Someone will trip over the wiring behind a car's charging inlet. When they do, a 100 N pull on the cable must stop at this clamp, not at the crimped contacts.

The cable has a soft silicone jacket, 14.5 mm across. It rests on a flat plastic tongue, 28 mm wide and 3 mm thick, whose upper face is your datum. The inlet's axis runs 6.5 mm above it, and the cable should stay centred there. Two 3.3 mm holes in the tongue, 21 mm apart across the cable, let 2.9 × 13 tapping screws come up from below. Around it all is a rubber boot with 35.8 mm clear diameter, centred on the axis.

It is dry inside. A garage must be able to undo the clamp. We need 20,000 a year.

A centred cable on a face 6.5 mm below the axis must be pressed to 13 mm high. So the clamp is an arch whose roof stands 13 mm above the tongue, which takes 1.5 mm out of the jacket. Across its middle runs a tooth, 2 mm wide and 0.8 mm high, that presses to 12.2 mm and gives the soft jacket something to catch on. Whether it holds 100 N is to be tested.

The foot is 28 × 8 mm, matching the tongue's width. The screws come up through the tongue and reach 10 mm into 2.6 mm holes, which run right through the 12 mm high shoulders. No nuts are needed, and the clamp can be undone.

PA6-GF30 V0 is stiff and holds a thread; injection moulding forms the arch and both holes in one pull. The roof is 2.5 mm thick, and the top is 9 mm above the axis, well inside the boot.

The model, in CadQuery:

```python
"""Cable clamp."""

import cadquery as cq

WALL, DRAFT = 2.5, 0.6
RIB_T = 2
PILOT_HOLE_D = 2.6
CABLE_D = 14.5
CABLE_BITE = 0.75
ANCHOR_L, ANCHOR_W, ANCHOR_H, ANCHOR_PITCH, TOOTH_H = 28, 8, 12, 21, 0.8
ANCHOR_Y = CABLE_BITE - CABLE_D / 2
ANCHOR_SCREWS = [(-ANCHOR_PITCH / 2, 0), (ANCHOR_PITCH / 2, 0)]


def arch(grow, width):
    """The cable's way through the clamp, open toward the tongue."""
    d = CABLE_D + 2 * grow
    return (
        cq.Workplane("XZ", origin=(0, 0, -CABLE_BITE))
        .slot2D(d - 2 * ANCHOR_Y, d, 90)
        .extrude(width / 2, both=True)
    )


def clamp_block(height):
    return cq.Workplane("XY").slot2D(ANCHOR_L, ANCHOR_W).extrude(height, taper=DRAFT)


pilot_holes = (
    cq.Workplane("XY")
    .pushPoints(ANCHOR_SCREWS)
    .circle(PILOT_HOLE_D / 2)
    .extrude(ANCHOR_H, taper=DRAFT)
)

side_cut = arch(0, ANCHOR_W)

result = (
    clamp_block(ANCHOR_H)
    .union(arch(WALL, ANCHOR_L).intersect(clamp_block(2 * ANCHOR_H)))
    .cut(side_cut.translate((0, (ANCHOR_W + RIB_T) / 2, 0)))
    .cut(side_cut.translate((0, -(ANCHOR_W + RIB_T) / 2, 0)))
    .cut(arch(-TOOTH_H, ANCHOR_W))
    .cut(pilot_holes)
)
```
